When a pool robot is lifted out, its hull empties through holes at the back, each set behind a rubber flap. One piece per set must clamp the flap and guard it.

Datum: midway between two screw holes on the hull's flat seat; x across, y up, z outward, mm.

- Screws: 2.9 thread-forming, at x ±33, from inside; they reach 6.8 beyond the seat.
- Flap: 84 wide, from y 5 to -28, 1.5 thick, with 6 holes at the screws. Squeeze it to 1.3 along its top edge; below, let it lift about 3 and no more.
- Drain holes: four, 15 x 15, at x ±9.5 and ±28.5, y -8 to -23.
- The recess is 110 wide and ends at y 5.5. Stay within radius 88 of an axis along x at y 22, z -58.
- Keep sticks thicker than 13 off the flap.
- Chlorinated water, knocks against pool walls.
- 40,000 a year.

I combine clamp, stop and guard in one ABS moulding, shaped so that it comes out of a plain mould without slides.

A bar along the top presses on the flap. Two bosses pass through the flap's holes and stand on the hull, so they, and not the screws' torque, set the 1.3 mm. They are cored 9.5 mm deep for the screws.

Below the bar stand six posts at 19 mm pitch, 7.2 mm wide at the back and slightly tapered, which leaves at most 12.4 mm between them. The four inner ones start 4.5 mm off the seat, so a 1.5 mm flap can lift 3 mm. The outer two reach the seat beside the flap. Only these two are joined to the bar, each by a neck 6 mm wide and 2.5 mm thick.

The posts are hollow toward the flap, with walls of about 1.9 mm, because solid ones would sink; only the end walls at their feet are 3.5 mm, and may sink a little. Two rails and a strip at their feet carry the inner four between the outer two, which pass knocks on to the hull.

The part in CadQuery (millimetres):

```python
"""Drain comb. X runs across the robot, Y up from the screws, Z out from the tub."""

import math
import cadquery as cq

SIDES = (1, -1)  # toward +X and toward -X
DRAFT = 1  # degrees
FAR = 300  # beyond every piece
DRAIN_SCREW_Y = 33
COMB_POSTS, COMB_PITCH = 6, 19
PILOT_S = 2.3
BOSS_S = 6.2


def spun(*points):
    """An outline (r, z) revolved about Z."""
    return cq.Workplane("XZ").polyline(points).close().revolve(360, (0, 0, 0), (0, 1, 0))


def along(points, x0=-FAR, x1=FAR):
    """An end outline (y, z) extruded along X."""
    return cq.Workplane("YZ").workplane(offset=x0).polyline(points).close().extrude(x1 - x0)


def block(x0, x1, y0, y1, z0, z1):
    return (
        cq.Workplane("XY")
        .box(abs(x1 - x0), abs(y1 - y0), abs(z1 - z0), centered=False)
        .translate((min(x0, x1), min(y0, y1), min(z0, z1)))
    )


def post(x, y, z0, z1, d, draft=0.6):
    """A round boss or hole, d across at z0, narrowing toward z1."""
    end = d / 2 - abs(z1 - z0) * math.tan(math.radians(draft))
    return spun((0, z0), (d / 2, z0), (end, z1), (0, z1)).translate((x, y, 0))


def tray(x0, x1, y0, y1, z0, z1, draft=DRAFT):
    """A rectangle at z0, narrowing toward z1."""
    return (
        cq.Workplane("XY", origin=((x0 + x1) / 2, (y0 + y1) / 2, z0))
        .rect(x1 - x0, y1 - y0)
        .extrude(z1 - z0, taper=draft)
    )


FLAP_SQUEEZED = 1.3
FLAP_HOLE_D = 6
COMB_BACK = 4.5


def comb_hollows():
    """The posts are open toward the flap."""
    return [
        along([(-26.5, -1), (-7.8, -1), (-8.05, 14.2), (-26.4, 6)]).intersect(tray(x - 1.7, x + 1.7, -40, 0, -1, 16))
        for x in ((k - (COMB_POSTS - 1) / 2) * COMB_PITCH for k in range(COMB_POSTS))
    ]


end = (COMB_POSTS - 1) / 2 * COMB_PITCH
comb = block(-end - 3.5, end + 3.5, -4, 4.6, FLAP_SQUEEZED, 3.8)  # bar that clamps the flap
comb = comb.union(tray(-36, 36, 2.4, 4.6, 3, 17.5))
for k in range(COMB_POSTS):
    x = k * COMB_PITCH - end
    back = COMB_BACK if 0 < k < COMB_POSTS - 1 else 0
    comb = comb.union(
        along([(-30, back), (-5.8, back), (-6.1, 17), (-29.9, 6.5)]).intersect(tray(x - 3.6, x + 3.6, -40, 0, 0, 18))
    )
for s in SIDES:
    comb = (
        comb.union(block(s * (end - 3), s * (end + 3), -7, -3, FLAP_SQUEEZED, 3.8))
        .union(post(s * DRAIN_SCREW_Y, 0, 3, 11, BOSS_S))
        .union(post(s * DRAIN_SCREW_Y, 0, FLAP_SQUEEZED, 0, FLAP_HOLE_D - 0.1))  # it stands on the tub, and sets the flap's squeeze
        .cut(post(s * DRAIN_SCREW_Y, 0, 0, 9.5, PILOT_S + 0.1))
    )
# rails
comb = comb.union(tray(-end, end, -8, -6.3, COMB_BACK, 15.5)).union(tray(-end, end, -17.5, -15.9, COMB_BACK, 11))
# strip that joins the posts' feet
comb = comb.union(along([(-30, COMB_BACK), (-24.5, COMB_BACK), (-24.6, 8.84), (-29.93, 6.49)], -end, end))
for hollow in comb_hollows():
    comb = comb.cut(hollow)

result = comb
```
